Behind the tool of a painting robot, a sleeve of paint and air hoses must be held clear of the turning wrist. Design the arm that holds it. It fixes under a flat bracket by two M6 screws 35.4 mm apart, 17.7 mm behind the tool's axis. At its far end it carries a bought hose clip with an M6 threaded foot, which holds the sleeve's centre 34 mm above its seat. That centre should lie about 275 mm behind the tool's axis and 40 mm above the bracket's underside, with the clip's seat tilted 25° toward the tool. Allow for a 30 N pull on the clip in any direction. It hangs in overspray and is wiped down daily; 3,000 a year.

The stay is a long, lightly loaded lever, and its weight rides on the wrist, so I use 4 mm 5052 aluminium sheet. It bends without cracking and is anodised for the daily wiping. A laser cuts the blank and one bend finishes it.

The load is greatest at the screws. There 30 N × 261 mm = 7.8 N m acts on a section about 40 mm wide after taking off the holes, which gives 74 MPa. So the strip starts 54 mm wide and tapers to 26 at the far end, where little moment is left.

At 265 mm from the tool's axis it bends up by 25°, with a 6.5 mm inner radius. The clip's hole is 24 mm beyond the bend, which puts the sleeve's centre 275 mm back and 42 mm up. The corners have 6 mm radii, so the swinging hoses don't catch on them.

The part in build123d (millimetres):

```python
"""Hose stay."""

import math
from functools import cache
from build123d import *

CLEAR = {2: 2.4, 2.5: 2.9, 3: 3.4, 4: 4.5, 5: 5.5, 6: 6.6}
TOOL_CIRCLE = 50
BRACKET = 5
BRACKET_BEND = 6.5
BRACKET_CORNER = 6
STAY, STAY_ROOT, STAY_WIDE, STAY_HEEL, STAY_END = 4, 54, 26, 8, 24
STAY_REACH, STAY_RISE, CUFF_SWING = 265, 25, 6
UP = (Align.CENTER, Align.CENTER, Align.MIN)
DOWN = (Align.CENTER, Align.CENTER, Align.MAX)


def polar(r, degrees, across=0):
    c, s = math.cos(math.radians(degrees)), math.sin(math.radians(degrees))
    return r * c - across * s, r * s + across * c


def circle_of(r, count, start=None):
    """Points on a bolt circle; they straddle the x axis unless a start is given."""
    return [polar(r, (180 / count if start is None else start) + k * 360 / count) for k in range(count)]


def disc(d, start, end, spots=((0, 0),), mode=Mode.ADD):
    with Locations(*[(x, y, start) for x, y in spots]):
        Cylinder(d / 2, end - start, align=UP, mode=mode)


def crease(facet, at, low, high, degrees, thick=BRACKET):
    """Bends a sheet along a facet's edge, toward its metal if the angle is positive, and gives the next facet's plane."""
    hinge = Axis(facet.from_local_coords((at, 0, thick + BRACKET_BEND if degrees > 0 else -BRACKET_BEND)), facet.y_dir * -math.copysign(1, degrees))
    edge = Plane(facet.location * Pos(at, 0))
    with BuildSketch(Plane(edge.from_local_coords((0, (low + high) / 2, thick / 2)), x_dir=facet.y_dir, z_dir=facet.x_dir)) as section:
        Rectangle(abs(high - low), thick)
    revolve(section.sketch, hinge, abs(degrees))
    swing = lambda vector: vector.rotate(Axis((0, 0, 0), hinge.direction), abs(degrees))
    return Plane(hinge.position + swing(edge.origin - hinge.position), swing(facet.x_dir), swing(facet.z_dir))


def facet_of(plane, corners, rounded=(), thick=BRACKET):
    with BuildSketch(plane) as outline:
        Polygon(*corners, align=None)
        if rounded:
            fillet([v for v in outline.vertices() if any(math.dist((v.X, v.Y), p) < 0.01 for p in rounded)], BRACKET_CORNER)
    extrude(outline.sketch, amount=thick, dir=plane.z_dir)


def cuff_seat():
    return Plane(Pos(0, STAY_REACH, BRACKET_BEND) * Rot(STAY_RISE, 0, 0) * Pos(0, STAY_END, -BRACKET_BEND) * Rot(0, 0, CUFF_SWING - 90))


@cache
def make_hose_stay():
    """z = 0 lies on the gun bracket, whose two rear screws it shares."""
    root, half, (x, y) = STAY_ROOT / 2, STAY_WIDE / 2, circle_of(TOOL_CIRCLE / 2, 4)[0]
    under = Plane((0, 0, -STAY), x_dir=(0, 1, 0), z_dir=(0, 0, 1))
    heel, tip = [(STAY_HEEL, root), (STAY_HEEL, -root)], [(STAY_END + half, -half), (STAY_END + half, half)]
    with BuildPart() as stay:
        facet_of(under, [*heel, (STAY_REACH, -half), (STAY_REACH, half)], heel, STAY)
        facet_of(crease(under, STAY_REACH, -half, half, STAY_RISE, STAY), [(0, half), (0, -half), *tip], tip, STAY)
        disc(CLEAR[6], -STAY, 0, [(x, y), (-x, y)], Mode.SUBTRACT)
        with Locations(cuff_seat()):
            Cylinder(CLEAR[6] / 2, STAY, align=DOWN, mode=Mode.SUBTRACT)
    return stay.part


result = make_hose_stay()
```
